A soft finger's open root must be closed, fed with air and still slide along a rail. Datum: the rail's top face; origin at the middle of the finger's neck, x along the slide.

1. Anodised aluminium rail: spine 23.8 mm wide, its sides 5 mm deep. A 4 mm air outlet in it travels from x = -5 to +5. M4 lock screws at y = ±28 move likewise and pull 1,500 N each. They sit in pads level with the spine's top, 6.6 mm from its sides.
2. Above sits a metal collar, 32 × 68 mm, with a recess of 23.6 × 36.6 mm, 5 mm deep. The finger's flange in it, 3.75 mm thick, must be squeezed to 3 mm at any screw torque. The collar's lock slots, 14 mm long, stop the screws at both ends of the travel.
3. The finger's mouth is 9.9 × 25.8 mm, from x = -3.5 to 6.4. Its soft neck must not fold inward.
4. Air at -50 to +110 kPa; no wash water may enter.

600 a year, at -20 to +45 °C.

It slides dry on anodised aluminium, so I mill it from acetal, with the port and slots in one set-up.

The body matches the collar at 32 × 68 mm and is 6 mm thick. Two tongues, 3 mm wide and 2.5 mm deep, run along the spine with 0.1 mm a side. An oblong port, 14 × 4 mm, covers the outlet over the whole travel, and a 17 mm O-ring surrounds it. A 4 mm hole leads on to the finger.

On top a spigot stands 2 mm into the 5 mm recess and leaves 3 mm for the flange. The cap's face lands on the collar, so more torque cannot squeeze the rubber further. From the spigot a nozzle rises 5 mm into the mouth, 0.2 mm smaller all round, and backs the neck. An O-ring groove round the spigot keeps water out.

The lock slots are 15 mm long, 1 mm more than the travel needs, so the screws never stop against plastic.

The model, in CadQuery:

```python
"""Cap. Slide and lid of a finger. It lands on the face that it seals on, and its oblong port covers the outlet at every spacing."""

import cadquery as cq

LEAD_IN = 0.5
PLASTIC_PLAY = 0.2  # fits of acetal on aluminium, off the shaft
CLEAR = {3: 3.4, 4: 4.5, 5: 5.5, 6: 6.6}  # ISO 273 medium clearance holes
CORD, GROOVE_W, GROOVE_DEPTH = 1.5, 2, 1.1  # every O-ring and its groove
AIR_D = 4
SPINE_W = 24
TRAVEL = 10
MODULE_W, MODULE_L, MODULE_R = 32, 68, 12
LOCK_Y = 28
SLOT_SPARE = 1
CAP_T, OBLONG_DEPTH, SLIDE_SEAL = 6, 4, 17
TONGUE_W, TONGUE_H = 3, 2.5  # two tongues run beside the spine
BEZEL_T = 7
BEZEL_LIP = 2
SEAL_LAND = 0.5
ROOT_T, ROOT_B, ROOT_FACE_R, ROOT_BACK_R = 17, 30, 2, 6  # the finger's neck
LIP_W, LIP_T, LIP_SQUEEZE = 3, 3.75, 0.75  # its flange as moulded
CAP_SPIGOT = BEZEL_T - BEZEL_LIP - LIP_T + LIP_SQUEEZE  # squeezes the flange by a fifth as the cap lands on the bezel
NOZZLE_H = BEZEL_T - CAP_SPIGOT  # backs the neck from inside, so that the flange cannot fold in and pull through
LIP_PLAY = 0.3
NOZZLE_PLAY = 0.2
FOLD_WALL, GRIP_WALL = 2.1, 5  # wall of the finger's neck: at its back and sides, and at its flat gripping face
MOUTH_R = 1.5
LOCK_SLOT_L = TRAVEL + 4  # the collar's slot, whose ends stop the M4 shank; the cap's is SLOT_SPARE longer
MOUTH_X = (GRIP_WALL - FOLD_WALL) / 2
BEZEL_GROOVE = LIP_W + LIP_PLAY + SEAL_LAND  # from the finger's neck to the groove of the bezel seal
LOCK_SLOTS = [(0, LOCK_Y), (0, -LOCK_Y)]
TONGUES = [(0, side * (SPINE_W + TONGUE_W) / 2) for side in (1, -1)]


def front(z):
    """A face at height z that looks toward the fingertips."""
    return cq.Workplane("XY", origin=(0, 0, z))


def d_shape(x0, x1, breadth, face_r, back_r):
    """A finger's section: flat with tight corners at x0, round shouldered at x1."""
    return (
        cq.Sketch()
        .push([((x0 + x1) / 2, 0)])
        .rect(x1 - x0, breadth)
        .reset()
        .vertices("<X")
        .fillet(face_r)
        .reset()
        .vertices(">X")
        .fillet(back_r)
        .reset()
    )


def root_shape(grow, x=0.0):
    """The finger's neck, centred on x and grown all round."""
    half = ROOT_T / 2 + grow
    return d_shape(x - half, x + half, ROOT_B + 2 * grow, ROOT_FACE_R + grow, ROOT_BACK_R + grow)


def mouth_shape(grow, x=0.0):
    """The cavity in that neck, grown all round."""
    return d_shape(x - ROOT_T / 2 + GRIP_WALL - grow, x + ROOT_T / 2 - FOLD_WALL + grow,
                   ROOT_B - 2 * (FOLD_WALL - grow), MOUTH_R + grow, ROOT_BACK_R - FOLD_WALL + grow)


spigot = (
    front(CAP_T)
    .placeSketch(root_shape(LIP_W + LIP_PLAY - PLASTIC_PLAY / 2))
    .extrude(CAP_SPIGOT)
    .faces(">Z")
    .edges()
    .chamfer(LEAD_IN)
)
nozzle = (
    front(CAP_T + CAP_SPIGOT)
    .placeSketch(mouth_shape(-NOZZLE_PLAY))
    .extrude(NOZZLE_H)
    .faces(">Z")
    .edges()
    .chamfer(LEAD_IN)
)
bezel_groove = (
    front(CAP_T)
    .placeSketch(root_shape(BEZEL_GROOVE + GROOVE_W))
    .extrude(-GROOVE_DEPTH)
    .cut(front(CAP_T).placeSketch(root_shape(BEZEL_GROOVE)).extrude(-GROOVE_DEPTH))
)
slide_groove = (
    cq.Workplane("XY")
    .circle((SLIDE_SEAL + CORD + GROOVE_W) / 2)
    .circle((SLIDE_SEAL + CORD - GROOVE_W) / 2)
    .extrude(GROOVE_DEPTH)
)

cap = (
    cq.Workplane("XY")
    .box(MODULE_W, MODULE_L, CAP_T, centered=(True, True, False))
    .edges("|Z")
    .fillet(MODULE_R)
    .pushPoints(TONGUES)
    .rect(MODULE_W, TONGUE_W)
    .extrude(-TONGUE_H)
    .union(spigot)
    .union(nozzle)
    .cut(bezel_groove)
    .cut(slide_groove)
    .pushPoints([(0, 0)])
    .slot2D(TRAVEL + AIR_D, AIR_D)
    .cutBlind(OBLONG_DEPTH)
    .pushPoints([(MOUTH_X, 0)])
    .circle(AIR_D / 2)
    .cutThruAll()
    .pushPoints(LOCK_SLOTS)
    .slot2D(LOCK_SLOT_L + SLOT_SPARE, CLEAR[4])
    .cutThruAll()
)

result = cap
```
